It holds a prosthetic hand's gearmotor across the palm. From the near side plate's outer face (zero, inwards positive; 21 mm hole, four M2 threads at 13.5 mm radius) it takes a 17 mm motor up to 9.25 mm, a 16.98 mm ring gear from 10.25 to 23.1 mm with pockets for two M2 set screws at 14.5 mm, and an 8 × 3 mm ball bearing from 23.1 mm; a cap with 0.3 mm snap beads and a key rib seats at -8.7 mm, and two 2.5 mm dowels, 14 mm apart, must locate the far plate at 30 mm. A parallel shaft 14.25 mm away carries parts up to 6.5 mm across below 8.5 mm, 9.8 mm from there to 24.1 mm, 16.4 mm above that and a 23.2 mm wheel from 27.1 mm; opposite it, two lugs on the near side plate's outer face end 11.6 mm from the motor's axis, and a bracket stands from 27 mm; the reaction is 0.64 N m, the bearing sees 110 N, and 1,200 are needed yearly.

The bearing must run true to the ring gear, so bores and flange are turned in one chucking, from 6061-T6. The 17 mm bore stops at a floor at 23.1 mm. Behind it the bearing sits 0.006 mm tight against a 7.2 mm lip. The motor's end opens to 17.2 mm, so the whole gearhead slides in from the tail.

The barrel is 20.96 mm across, which is too much beside the parallel shaft. One flat, 9.15 mm from the axis, clears the 9.8 mm parts by 0.2 mm and leaves 0.65 mm of wall over the ring gear. From 23.8 mm a deeper flat at 5.7 mm clears the 16.4 mm parts by 0.35 mm. The nose ends at 26.6 mm, 0.4 mm short of the bracket and 0.5 mm short of the wheel.

The flange is 2.5 mm thick, trimmed to 26 mm wide and countersunk for four M2 screws. Toward the lugs it is cut off 10.8 mm from the axis, which clears them by 0.8 mm. The dowels are pressed into reamed holes in the nose, so the housing itself sets the far plate. A shallow groove and a slot at the tail take the cap's beads and key.

The part in build123d (millimetres):

```python
"""Gear housing. z = 0 lies 9.5 mm inwards of the near side plate's outer face; +z points to the far plate, -y to the parallel shaft."""

from math import cos, radians, sin
from build123d import *

PLATE = 3  # side plates
RUN = 0.04  # play of a journal, taken off the shaft
FINE_PRESS = 0.015  # interference of a ground pin in its reamed hole
OUTER_FIT = 0.006
SLIP = 0.02  # play of a piece that is pushed in by hand, or bonded with retaining compound
END_PLAY = 0.1
LEAD = 0.3  # lead-in chamfers
BREAK = 0.15  # how far either way the flange's edge is looked for
M2 = 2
M2_CLEAR = 2.2


def polar(radius, angle, centre=(0, 0)):
    return centre[0] + radius * cos(radians(angle)), centre[1] + radius * sin(radians(angle))


NEAR_IN = -6.5
NEAR_OUT = NEAR_IN - PLATE
FRAME_DOWELS, FRAME_DOWEL = [(x, 0) for x in (-7, 7)], (2.5, 10)  # from the motor's axis: the gear housing locates the far plate
BARREL_D, BARREL_END, BARREL_TAIL = 21, 17.1, -18.2
FLANGE_D, FLANGE_T, FLANGE_FLAT, FLANGE_FOOT, FLANGE_BLEND = 31, 2.5, 13, 10.8, 1
FLANGE_SCREWS = [polar(13.5, a) for a in (56, 124, 217, 323)]
FLANGE_HEAD = 3.5
BARREL_BORE, TAIL_BORE, BORE_FLOOR, LIP_BORE = 17, 17.2, 13.6, 7.2
BARREL_FLAT, FLAT_FROM, NOSE_FLAT, NOSE_FROM = 9.15, -1.6, 5.7, 14.3  # room for the parallel shaft's parts
BEARING = (4, 8, 3, 5.4)  # bore, outside, width, inner ring
CAM_T = 3
CAM_GAP = 0.15
PLANET_W = 1.5
CARRIER_T = 1.5
STAGE = PLANET_W + CARRIER_T + 2 * END_PLAY
CAM_Y = BORE_FLOOR - CAM_GAP - CAM_T
CARRIER_Y = [CAM_Y - END_PLAY - CARRIER_T - k * STAGE for k in (2, 1, 0)]  # motor-side face of each carrier
MOTOR_PLATE_T = 1
RING_GEAR_Y = CARRIER_Y[0] - PLANET_W - 2 * END_PLAY
MOTOR_Y = RING_GEAR_Y - MOTOR_PLATE_T
SET_SCREW_Y, SET_SCREWS_AT, SET_SCREW_L = 5, (0, 270), 2.5  # their tips stand in pockets of the ring gear
SET_SCREW_IN = 0.58
CAP_END = -26.5
CAP_NOTCH_AT = 260
KEY_SLOT = (1, 1.2)
KEY_SLOT_AT = CAP_NOTCH_AT + 180
CAP_BEAD_Z = 9.7
GROOVE_W = 1.2
GROOVE_DEEP = 0.35


def half_section(*points):
    """Half the section of a round piece, (radius, z)."""
    with BuildSketch(Plane.XZ) as sketch:
        Polygon(*points, align=None)
    return sketch.sketch


def lathe_section(outer, inner=None):
    """Joins the outer and inner line of a turned piece, which both start at the same end."""
    return half_section(*outer, *(inner or [(0, outer[0][1]), (0, outer[-1][1])])[::-1])


BARREL_R, BORE_R, SEAT_R = (BARREL_D - RUN) / 2, BARREL_BORE / 2, (BEARING[1] - OUTER_FIT) / 2
FLANGE_Y = NEAR_OUT - FLANGE_T
HOUSING = ([(BARREL_R - LEAD, BARREL_TAIL), (BARREL_R, BARREL_TAIL + LEAD), (BARREL_R, FLANGE_Y), (FLANGE_D / 2, FLANGE_Y), (FLANGE_D / 2, NEAR_OUT),
            (BARREL_R, NEAR_OUT), (BARREL_R, BARREL_END - 0.5), (BARREL_R - 0.5, BARREL_END)],
           [(TAIL_BORE / 2 + LEAD, BARREL_TAIL), (TAIL_BORE / 2, BARREL_TAIL + LEAD), (TAIL_BORE / 2, MOTOR_Y), (BORE_R, MOTOR_Y + LEAD), (BORE_R, BORE_FLOOR),
            (SEAT_R, BORE_FLOOR), (SEAT_R, BORE_FLOOR + BEARING[2]), (LIP_BORE / 2, BORE_FLOOR + BEARING[2]), (LIP_BORE / 2, BARREL_END)])
HOUSING_SCREWS = [(x, -z) for x, z in FLANGE_SCREWS]
RING_GEAR_R = (BARREL_BORE - SLIP) / 2
SET_SCREW_PLANES = [Plane((*polar(RING_GEAR_R - SET_SCREW_IN + SET_SCREW_L, -a), SET_SCREW_Y), z_dir=(*polar(1, -a), 0)) for a in SET_SCREWS_AT]

with BuildPart() as housing:
    revolve(lathe_section(*HOUSING), Axis.Z)
    fillet(housing.edges().filter_by(GeomType.CIRCLE).filter_by_position(Axis.Z, FLANGE_Y - BREAK, FLANGE_Y + BREAK).sort_by(SortBy.RADIUS)[0], FLANGE_BLEND)
    with BuildSketch(Plane.XY.offset(CAP_END + CAP_BEAD_Z)):
        Circle(BARREL_D)
        Circle(BARREL_R - GROOVE_DEEP, mode=Mode.SUBTRACT)
    extrude(amount=GROOVE_W, mode=Mode.SUBTRACT)
    with BuildSketch(Plane.XY.offset(NEAR_OUT)):
        Circle(FLANGE_D)
        with Locations((0, FLANGE_FOOT)):
            Rectangle(2 * FLANGE_FLAT, FLANGE_D, align=(Align.CENTER, Align.MAX), mode=Mode.SUBTRACT)
    extrude(amount=-FLANGE_T - FLANGE_BLEND, mode=Mode.SUBTRACT)
    with BuildSketch(Plane.YZ):
        Polygon((-BARREL_D, FLAT_FROM), (-BARREL_FLAT, FLAT_FROM), (-BARREL_FLAT, NOSE_FROM), (-NOSE_FLAT, NOSE_FROM),
                (-NOSE_FLAT, BARREL_END), (-BARREL_D, BARREL_END), align=None)
    extrude(amount=BARREL_D, both=True, mode=Mode.SUBTRACT)
    with Locations(*[Plane((x, y, FLANGE_Y), z_dir=(0, 0, -1)) for x, y in HOUSING_SCREWS]):
        CounterSinkHole(M2_CLEAR / 2, FLANGE_HEAD / 2, depth=FLANGE_T, counter_sink_angle=90)
    with Locations(*SET_SCREW_PLANES):
        Cylinder(M2 / 2, 2 * SET_SCREW_L, mode=Mode.SUBTRACT)
    with Locations(*[(*place, BARREL_END) for place in FRAME_DOWELS]):
        Hole((FRAME_DOWEL[0] - FINE_PRESS) / 2, depth=BARREL_END - BORE_FLOOR)
    with Locations(Location((*polar(BARREL_R, -KEY_SLOT_AT), BARREL_TAIL), -KEY_SLOT_AT)):
        Box(BARREL_D - BARREL_BORE + 1, KEY_SLOT[0], 2 * KEY_SLOT[1], mode=Mode.SUBTRACT)

result = housing.part
```
